Holds and shields the FPV camera of a drone that hits walls. Datum: the tilt axis on the centre line, nose toward -y, mm.
- Camera: 20 wide, 12 long, 19.5 high, centred on the axis, an M2 thread 2.8 deep in each side. Lens 14 across, reaching 14 forward.
- Tilt by hand from level to 40 degrees up, stopped at both ends.
- The lens sees 63 degrees to each side and 46 up and down; keep out of it.
- It stands on a 1.2 plate at z -10, with M2-size screws from below at (±12.1, -0.6) and (±4.7, 11.9). This plate is open between x ±10.1 in front of y 8.8, where the tilting camera dips to z -11.2; a slot 3.2 wide runs on back to y 13.5 for the camera's lead. Another plate fills z -5.5 to -3, outside x ±12.6 and behind y 9. Four soft dampers, 6 across, join the two plates at (±16.5, 2.5) and (±10.2, 15.7).
- A 30 g action camera goes behind: two fingers 3 thick, radius 5, M3 cross screw.
- A 12 mm square positioning module may be fitted on top.
- 2,000 a year, in one piece.

Arch, prongs, stops and pockets point in different directions. A mould would need several slides, so at 2,000 a year I print it in PA12 powder, which needs no supports.

Two cheeks, 1.8 mm thick, stand 20 mm apart. The tilt screws pass through them into the camera, and both pivot and clamp it. A hood joins them 19 mm above the axis. Its front is arched over the lens's whole swing, and the flared ears are bevelled out of the view at 40 degrees.

Under the hood a lug on each side has two faces; the camera's top meets one when level and the other at 40 degrees. Between the lugs a 12.4 mm pocket takes the module, if it is no more than 3.2 mm thick: at 40 degrees the lens's rim rises to 13.5 mm above the axis at the pocket's front, and the roof is at 16.8. The lens strikes a thicker module before the camera reaches its stop.

Three prongs behind leave gaps of 3.2 mm for the fingers. The feet have 1.6 mm pilot holes, in which the screws form their own thread. A wall across each rear corner ties cheek to foot.

CAD program (CadQuery, mm):

```python
"""Camera cage."""

from math import cos, radians, sin, tan
import cadquery as cq

M2_CLEAR = 2.2
M2_PILOT, PILOT_L = 1.6, 4.5  # for a screw that forms its own thread in nylon
FOOT_T = 4
BOTTOM_T = 1.2
LEG_H = 8
GUARD_H = 7.2
POST_H = 11
PLATE_T = 2.5
BOTTOM_TOP = FOOT_T + BOTTOM_T
GUARD_Z = BOTTOM_TOP + LEG_H
GUARD_TOP = GUARD_Z + GUARD_H
PLATE_Z = GUARD_TOP + POST_H
PLATE_TOP = PLATE_Z + PLATE_T
CAGE_SCREWS = [(12.1, -53.6), (-12.1, -53.6), (4.7, -41.1), (-4.7, -41.1)]  # under the cheeks' fronts and behind the camera
TILT_Y = -53
TILT_Z = PLATE_TOP + 3
TILT_MOST = 40
CAMERA_W = 20
CAMERA_H = 19.5
LENS_D = 14
LENS_FRONT = 14
DAMPER_H = 4.5
CARRIER_TOP = PLATE_Z - DAMPER_H
CAGE_FLOOR = CARRIER_TOP - TILT_Z
CHEEK_T = 1.8
HOOD_Y, HOOD_TOP = (-6.3, 8.3), 19
CHEEK = [(HOOD_Y[1], CAGE_FLOOR), (-2.6, CAGE_FLOOR), (-3.4, -4.5), (-7, -2.3), (-15, 8), (-10.4, 16), (-7, 15), (HOOD_Y[1], 6.5)]
HOOD = [(CAMERA_W / 2, 0), (11.2, 0), (11.2, 11.4), (7.7, 13.8), (7.1, HOOD_TOP)]
HOOD_ROOM = [(CAMERA_W / 2, 0), (CAMERA_W / 2, 10.2), (8.2, 11.9)]
MODULE_POCKET, MODULE_TOP = 12.4, 16.8  # for a 12 mm positioning module
HOOD_RECESS, HOOD_SLOT = (10.4, 11.4, 0.9), (7.5, 3.6)
EAR_ROOT, EAR_TIP = [(5.8, HOOD_TOP), (7.1, HOOD_TOP), (11.6, 11), (10, 10.2)], [(10, 16), (11.6, 16), (11.6, 8), (10, 8)]
EAR_Y = (-5.3, -10.4)
PUPIL, VIEW = LENS_FRONT - 2, (63, 46)  # the camera sees so many degrees to each side, and up and down
CAGE_FOOT, CAGE_FOOT_H, CAGE_BOSS_R = [(1.6, 6.5), (10, 6.5), (10, -0.6), (13, -0.6), (13, 10.5), (7.8, 12.2), (6.2, 15), (1.6, 15)], 3.7, 2
CAGE_WALL = [(4, CAGE_FLOOR), (CAMERA_W / 2, CAGE_FLOOR), (CAMERA_W / 2, -2.5), (7, -2.5), (4, CAGE_FLOOR + CAGE_FOOT_H)]
PRONG_T, PRONG_GAP, PRONG_R, PRONG_HOLE, MATE_R = 2.7, 3.2, 4, 3.2, 5  # three-prong mount for a stripped action camera: M3, fingers 3 thick and R5
PRONG_AT = (HOOD_Y[1] + MATE_R + 0.5, 13.9)
STOP_TOP, STOP_FACE, LENS_ROOM = 12, 3.5, 0.4  # the tilt stop


def both_sides(corners):
    return [*corners, *((-x, z) for x, z in reversed(corners))]


def polar(r, angle, centre=(0, 0)):
    return centre[0] + r * cos(radians(angle)), centre[1] + r * sin(radians(angle))


def across(y):
    """The upright plane across the craft at y; sketch x is x, sketch y is z."""
    return cq.Workplane("XZ", origin=(0, y, 0))


def field_of_view(tilt):
    """What the camera sees at a tilt, from within its glass to beyond the cheeks' tips."""
    near, far = [[2 * reach * tan(radians(angle)) for angle in VIEW] for reach in (1, LENS_D)]
    return (
        across(-(PUPIL + 1))
        .rect(*near)
        .workplane(offset=LENS_D - 1)
        .rect(*far)
        .loft()
        .rotate((0, 0, 0), (1, 0, 0), -tilt)
    )


hood_l, hood_y = HOOD_Y[1] - HOOD_Y[0], sum(HOOD_Y) / 2
ridge = (CAMERA_H / 2 * tan(radians(TILT_MOST / 2)), CAMERA_H / 2)
stop = [ridge, (HOOD_Y[1], ridge[1]), (HOOD_Y[1], STOP_TOP), polar(STOP_FACE, 180 - TILT_MOST, ridge)]
screws, view = [(x, y - TILT_Y) for x, y in CAGE_SCREWS], field_of_view(TILT_MOST)

hood = across(HOOD_Y[1]).polyline(both_sides(HOOD)).close().extrude(hood_l)

# cheek, flared ear and foot of the left side
cheek = cq.Workplane("YZ", origin=(CAMERA_W / 2, 0, 0)).polyline(CHEEK).close().extrude(CHEEK_T)
ear = (
    across(EAR_Y[0])
    .polyline(EAR_ROOT)
    .close()
    .workplane(offset=EAR_Y[0] - EAR_Y[1])
    .polyline(EAR_TIP)
    .close()
    .loft(ruled=True)
)
foot = cq.Workplane("XY", origin=(0, 0, CAGE_FLOOR)).polyline(CAGE_FOOT).close().extrude(CAGE_FOOT_H)
wall = across(HOOD_Y[1]).polyline(CAGE_WALL).close().extrude(HOOD_Y[1] - CAGE_FOOT[0][1])
boss = cq.Workplane("XY", origin=(*screws[0], CAGE_FLOOR)).circle(CAGE_BOSS_R).extrude(CAGE_FOOT_H)
side = cheek.union(ear).union(foot).union(wall).union(boss)
cage = hood.union(side).union(side.mirror("YZ"))

# three prongs behind the hood
for k in (-1, 0, 1):
    prong = (
        cq.Workplane("YZ", origin=(k * (PRONG_T + PRONG_GAP), 0, 0))
        .moveTo(HOOD_Y[1] - 1, PRONG_AT[1] - PRONG_R)
        .lineTo(PRONG_AT[0], PRONG_AT[1] - PRONG_R)
        .threePointArc((PRONG_AT[0] + PRONG_R, PRONG_AT[1]), (PRONG_AT[0], PRONG_AT[1] + PRONG_R))
        .lineTo(HOOD_Y[1] - 1, PRONG_AT[1] + PRONG_R)
        .close()
        .moveTo(*PRONG_AT)
        .circle(PRONG_HOLE / 2)
        .extrude(PRONG_T / 2, both=True)
    )
    cage = cage.union(prong)

# room for the camera; the hood's front is arched over the lens's whole swing, and the ears are bevelled out of its view
room = across(HOOD_Y[1]).polyline(both_sides(HOOD_ROOM)).close().extrude(hood_l)
lens = (
    cq.Workplane("XY")
    .circle(LENS_D / 2 + LENS_ROOM)
    .extrude(2 * LENS_FRONT)
    .rotate((0, 0, 0), (1, 0, 0), 90 - TILT_MOST)
)
cage = cage.cut(room).cut(lens).cut(view)

# a lug on each side of the module's pocket, whose two faces meet the camera's top at the ends of the tilt
cage = cage.union(cq.Workplane("YZ").polyline(stop).close().extrude(CAMERA_W / 2, both=True))
pocket = cq.Workplane("XY", origin=(0, hood_y, 0)).rect(MODULE_POCKET, MODULE_POCKET).extrude(MODULE_TOP)
recess = (
    cq.Workplane("XY", origin=(0, hood_y, HOOD_TOP))
    .rect(*HOOD_RECESS[:2])
    .extrude(-HOOD_RECESS[2])
    .edges("|Z")
    .fillet(1)
)
slot = (
    cq.Workplane("XY", origin=(0, hood_y, HOOD_TOP))
    .rect(HOOD_SLOT[1], HOOD_SLOT[0])
    .extrude(MODULE_TOP - HOOD_TOP)
    .edges("|Z")
    .fillet(1.4)
)
pivot = cq.Workplane("YZ").circle(M2_CLEAR / 2).extrude(CAMERA_W, both=True)
pilots = (
    cq.Workplane("XY", origin=(0, 0, CAGE_FLOOR))
    .pushPoints(screws)
    .circle(M2_PILOT / 2)
    .extrude(PILOT_L)
)
cage = cage.cut(pocket).cut(recess).cut(slot).cut(pivot).cut(pilots)

result = cage
```
